The 45 mm square beam of a slab lifter, with 9 mm corner radii, must turn slowly through 90° inside a fixed steel ring of 64 mm bore, 75 mm outside diameter and 36 mm width. Design the bearing piece between them, 200 a year. It has to slide on over the beam's end and turn with the beam. It carries 4.0 kN in greasy, gritty, wet surroundings. It must also locate the beam endwise: screw heads 6 mm high stand on the beam, their nearest edge 6.7 mm inboard of the ring's inner face.

Square inside and round outside, this piece lets an ordinary tube serve as a shaft. Acetal runs on steel with little grease and doesn't rust. The pressure is only 4.0 kN / (63.5 x 36 mm) = 1.8 MPa.

At 200 a year a mould isn't worth its price, so the bush is turned and its square hole milled. The outside is 63.5 mm, 0.5 mm under the ring's bore. The hole is 45.8 mm, 0.4 mm clear on each side of the beam. At the hole's corners 3.1 mm of wall remains.

A flange, 72 mm across and 6 mm thick, fills the space between ring and screw heads with 0.7 mm left over. End thrust thus goes from the screws through the flange to the ring. The hole has a 1 mm lead-in at the flange, the end that meets the beam first.

The model, in CadQuery:

```python
"""Bush."""

import cadquery as cq

BEAM_R = 9
LEAD_IN = 1  # on the ends of tubes that are pushed through something, and in what they pass
RING_W = 36
BUSH_D = 63.5
BUSH_FLANGE = 72
BUSH_FLANGE_T = 6
BUSH_HOLE = 45.8

hole = cq.Workplane("XY").box(BUSH_HOLE, BUSH_HOLE, 2 * RING_W).edges("|Z").fillet(BEAM_R)
hole = hole.union(hole.translate((0, 0, RING_W)))

bush = (
    cq.Workplane("XY", origin=(0, 0, -BUSH_FLANGE_T))
    .circle(BUSH_FLANGE / 2)
    .extrude(BUSH_FLANGE_T)
    .faces(">Z")
    .workplane()
    .circle(BUSH_D / 2)
    .extrude(RING_W)
    .faces(">Z")
    .edges()
    .chamfer(1)
    .cut(hole)
)
bush = (
    bush.faces("<Z")
    .edges()
    .filter(lambda e: e.Length() < BUSH_HOLE)
    .chamfer(LEAD_IN)
)

result = bush
```
